- Closes the open top of a laboratory stand's column and covers the view into the tube. It stays on for good.
- Datum: the column's upper end. The column is an aluminium tube, 30 mm outside and 26 mm inside.
- A sliding arm with a 30.4 mm bore rides on the column. The cap mustn't stand out beyond the column's outside.
- Inside the tube, a guide pin of the arm comes up to 7 mm below the datum. Keep clear of it.
- Only a hand's touch loads it. Splashes and ethanol wipes.
- 1,500 a year.

Nothing but a hand touches this piece, so looks and price decide: a hollow ABS moulding, glued in.

The spigot is 6.5 mm long and stays 0.5 mm clear of the guide pin. It measures 25.7 mm at the top and 25.1 mm at its end, which leaves a thin gap for glue in the 26 mm tube and leads it in.

Above the column the cap is 24 mm wide and rises 25 mm to a domed top. It lies inside the column's outline, so it can't catch the arm. The wall is 2 to 3 mm, since a solid plug would sink at the dome. Only at the lower end of the spigot's flat does it thin to 1.6 mm, which is enough for a glued spigot that carries no load but a hand's touch.

One side of the spigot has a flat, where the mould's gate sits. Its scar then can't jam in the tube. The shape has no shoulder to rest on the column's end, so a simple jig must hold the height until the glue sets.

CAD program (CadQuery, mm):

```python
"""Column cap."""

import math

import cadquery as cq

DRAFT = 0.75
CAP_FLAT = 12.2

# (r, z) points; a third number rounds that corner
profile = [
    (10.5, -6.5),
    (12.55, -6.5),
    (12.75, -5.5),
    (12.85, 0),
    (12, 0),
    (11.6, 22.5, 1),
    (6, 24.6, 20),
    (0, 25),
    (0, 22.8),
    (5.5, 22.4, 18),
    (9.5, 20.8, 1),
    (9.9, 0),
]

points = [p[:2] for p in profile]
section = cq.Sketch().polygon(points + points[:1])
for r, z, radius in [p for p in profile if len(p) == 3]:
    section.reset().vertices(cq.NearestToPointSelector((r, z, 0))).fillet(radius)
section.reset()

cap = cq.Workplane("XZ").placeSketch(section).revolve(360, (0, 0), (0, 1))

# The drafted flat on the skirt, leaning inward toward the bottom
flat = (
    cq.Workplane("YZ")
    .polyline(
        [
            (CAP_FLAT, 0),
            (14, 0),
            (14, -6.5),
            (CAP_FLAT - 6.5 * math.tan(math.radians(DRAFT)), -6.5),
        ]
    )
    .close()
    .extrude(6, both=True)
)

result = cap.cut(flat)
```
